A swivel joint in a positioning machine turns on a preloaded pair of taper roller bearings, and this part holds their outer rings in a stainless flange. Measured from the outer ring's end face, the flange has an M39 × 1 thread from 1.5 to 6 mm, where its own face lies. Below the thread, from 0 to 1.5 mm, it has a run-out 39.4 mm across. The outer ring is 37 mm across. Inside it the roller cage, 32.7 mm across, stands 1 mm out and turns; the inner ring, 27 mm across, stands 3 mm out. From 4 mm upwards a 28 mm hub turns on the same axis. The joint can pull outward with 2.5 kN. The part must be tightened from the open side, indoors, and 480 are needed a year.

The flange offers a thread, so the part is a threaded ring, turned from 303 stainless bar like its neighbour and blackened. It is 6 mm long and ends flush with the flange.

Only the outer ring may be touched. A nose 0.6 mm long presses on it between 34 and 36.6 mm diameter. Inside the nose, a recess of 34 mm, 2.5 mm deep, clears the turning cage. Above that the bore closes to 29 mm, which leaves 0.5 mm around the hub and gives the ring its section.

About 4 mm of thread is engaged. Taking half of that cylinder as metal, 2.5 kN shears it at some 10 MPa, so a fine thread is ample. Two holes, 2 mm across and 2 mm deep, on a 33.5 mm circle take a pin spanner, since nothing may grip the outside.

The part in CadQuery (millimetres):

```python
"""Swivel ring."""

import cadquery as cq

FLANGE_T = 10
SWIVEL_OD = 37
SWIVEL_B = 25
SWIVEL_Z = -18
CONE_STAND, CAGE_ROOM, CAGE_DEPTH = 3, 34, 2.5  # each cone stands out of its cup, and its cage wants room
SWIVEL_TOP = SWIVEL_Z + SWIVEL_B
CUP_TOP = SWIVEL_TOP - CONE_STAND
SWIVEL_THREAD = 39
SWIVEL_RING_BORE = 29


def clamp_ring(bore, thread, bearing, length, mouth):
    """A threaded ring whose nose presses on a bearing's outer ring; its mouth clears what turns."""
    outline = [
        *mouth,
        (bearing - 0.4, 0),
        (bearing - 0.4, 0.6),
        (thread - 1, 0.6),
        (thread, 1.1),
        (thread, length - 0.5),
        (thread - 1, length),
        (bore, length),
    ]
    return (
        cq.Workplane("XZ")
        .polyline([(d / 2, z) for d, z in outline])
        .close()
        .revolve(360, (0, 0, 0), (0, 1, 0))
    )


SWIVEL_RING_L = FLANGE_T - CUP_TOP
SPANNER_HOLE = 2
SPANNER_DEPTH = 2

ring = clamp_ring(
    SWIVEL_RING_BORE,
    SWIVEL_THREAD,
    SWIVEL_OD,
    SWIVEL_RING_L,
    [(SWIVEL_RING_BORE, CAGE_DEPTH), (CAGE_ROOM, CAGE_DEPTH), (CAGE_ROOM, 0)],
)

result = (
    ring.faces(">Z")
    .workplane(origin=(0, 0, 0))
    .polarArray((SWIVEL_RING_BORE + SWIVEL_THREAD - 1) / 4, 0, 360, 2)
    .hole(SPANNER_HOLE, SPANNER_DEPTH)
)
```
